Design the floor of a wheeled cabinet for an air-driven food pump (200 a year), which closes it below and joins its frame to the underframe. From the centre of the top face (x right, y rearwards), 20 mm square posts stand at (±90, ±120) with the walls between them, and a valve bracket's M6 studs at (±40, −40); directly below lie beams 30 mm wide and 40 high, two at x ±106, 330 long, and two between them at y ±120, and the castors' ball races begin 57 mm below the face; grommets with 2 mm grooves lead out a drain hose at (−50, 40), a tube at (26, −66) and exhaust pipes at (−4, −7) and (−40, −7), through holes of 27, 14 and 20 mm. The pump weighs 36 kg, a person leaning on it brings 17.4 N·m to each front post near its foot, and the floor is splashed.

The floor has to hand the posts' loads on to the beams, let four lines out and stand splashes. It is one piece of 304 stainless sheet, cut by laser and folded; the grommets' grooves set its thickness at 2 mm.

Each post stands where a cross beam meets a lengthways one. The sheet is therefore backed where the 17.4 N·m arrives, and need not carry the frame across an open span.

The face is 250 × 340 mm. Inside the flanges that leaves 246 × 336 mm for an underframe of 242 × 330 mm, so the pan drops over it with 2 mm to spare at the sides and 3 mm at the ends. The flanges are 50 mm deep. They hang 8 mm lower than the beams, which shields these from splashes from the side, and end 7 mm above the castors' ball races. The front and rear flanges cover the ends of the other two.

The model, in build123d:

```python
"""Base pan."""

from build123d import *

X, Y, Z = Vector(1, 0, 0), Vector(0, 1, 0), Vector(0, 0, 1)
CORNER_GAP = 0.2  # between the flanges of a pan
BASE_W, BASE_D, BASE_H, BASE_Z = 250, 340, 50, 120
BASE_T, BASE_R = 2, 2
BODY_W = 200
TRAY_DRAIN = X * -50
DRAIN_D = 21
AIR_INLET = Vector(BODY_W / 2, -45, 157)
BULKHEAD_L = 22
TUBE_D = 8
FITTING_RISE = 16
BRACKET_H = 175
BRACKET_Y = 4
BRACKET_T = 4
REG_W = 40
REG_TOP = 22
BOWL_THREAD = 8
REG_AT = Vector(AIR_INLET.X - BULKHEAD_L - 2 * FITTING_RISE - REG_W / 2, -66, BASE_Z + BRACKET_H - BRACKET_T - REG_TOP)
BOWL_AT = REG_AT + Z * (BOWL_THREAD - REG_W / 2)
COUPLING_HEX = 8
DUMP_W = 40
DUMP_AT = REG_AT - X * ((REG_W + DUMP_W) / 2 + COUPLING_HEX)
VALVE_W = 35
VALVE_T = 22
EXHAUSTS = 36
VALVE_AT = Vector(DUMP_AT.X, BRACKET_Y - VALVE_T / 2, 185)
EXHAUST_PIPE_D = 14
DRAIN_OUTLET = TRAY_DRAIN + Y * 40
BOWL_DRAIN = Vector(BOWL_AT.X, BOWL_AT.Y, 0)
GROMMET_WALL = 3
PORT_5, PORT_3 = (VALVE_AT - Z * VALVE_W / 2 + way * EXHAUSTS / 2 for way in (X, -X))
EXHAUST_OUTLETS = [Vector(port.X, port.Y, 0) for port in (PORT_5, PORT_3)]


def block(x, y, z, mode=Mode.ADD):
    """Each side is (from, to), or a width about the middle."""
    spans = [side if isinstance(side, tuple) else (-side / 2, side / 2) for side in (x, y, z)]
    with Locations(tuple((a + b) / 2 for a, b in spans)):
        Box(*(abs(b - a) for a, b in spans), mode=mode)


def channel_section(width, depth, t, r, plane):
    """A folded U: its back lies on the plane's x axis, and its legs hang down."""
    with BuildSketch(plane) as sketch:
        with Locations((0, -depth - r)):
            RectangleRounded(width, 2 * (depth + r), r + t)
            RectangleRounded(width - 2 * t, 2 * (depth + r - t), r, mode=Mode.SUBTRACT)
        Rectangle(width, 2 * depth, mode=Mode.INTERSECT)
    return sketch.sketch


def pan(w, d, h, t, r, lip=0):
    """A sheet with its face on z = 0 and four flanges folded down; the two along x cover the ends of the others, which may end in a lip."""
    bend = r + t
    relief = bend + CORNER_GAP
    if lip:
        extrude(box_section(w, h, t, bend, Plane.XZ.shift_origin(-Z * h / 2)), d / 2 - bend, both=True)
        block(w - 2 * lip, d, (-h, -h / 2), Mode.SUBTRACT)
    else:
        extrude(channel_section(w, h, t, r, Plane.XZ), d / 2 - bend, both=True)
    extrude(channel_section(d, h, t, r, Plane.YZ), w / 2 - bend, both=True)
    for side in (-1, 1):
        block(w, (side * (d / 2 - t), side * d / 2), (-h, -relief))
        block((side * (w / 2 - t), side * w / 2), d - 2 * (t + CORNER_GAP), (relief - h if lip else -h, -relief))


def box_section(w, h, wall, r, plane=Plane.XY):
    with BuildSketch(plane) as sketch:
        RectangleRounded(w, h, r)
        RectangleRounded(w - 2 * wall, h - 2 * wall, r - wall, mode=Mode.SUBTRACT)
    return sketch.sketch


with BuildPart() as base:
    pan(BASE_W, BASE_D, BASE_H, BASE_T, BASE_R)
    for d, places in ((DRAIN_D, [DRAIN_OUTLET]), (TUBE_D, [BOWL_DRAIN]), (EXHAUST_PIPE_D, EXHAUST_OUTLETS)):
        with Locations(*places):
            Hole(d / 2 + GROMMET_WALL)

result = base.part
```
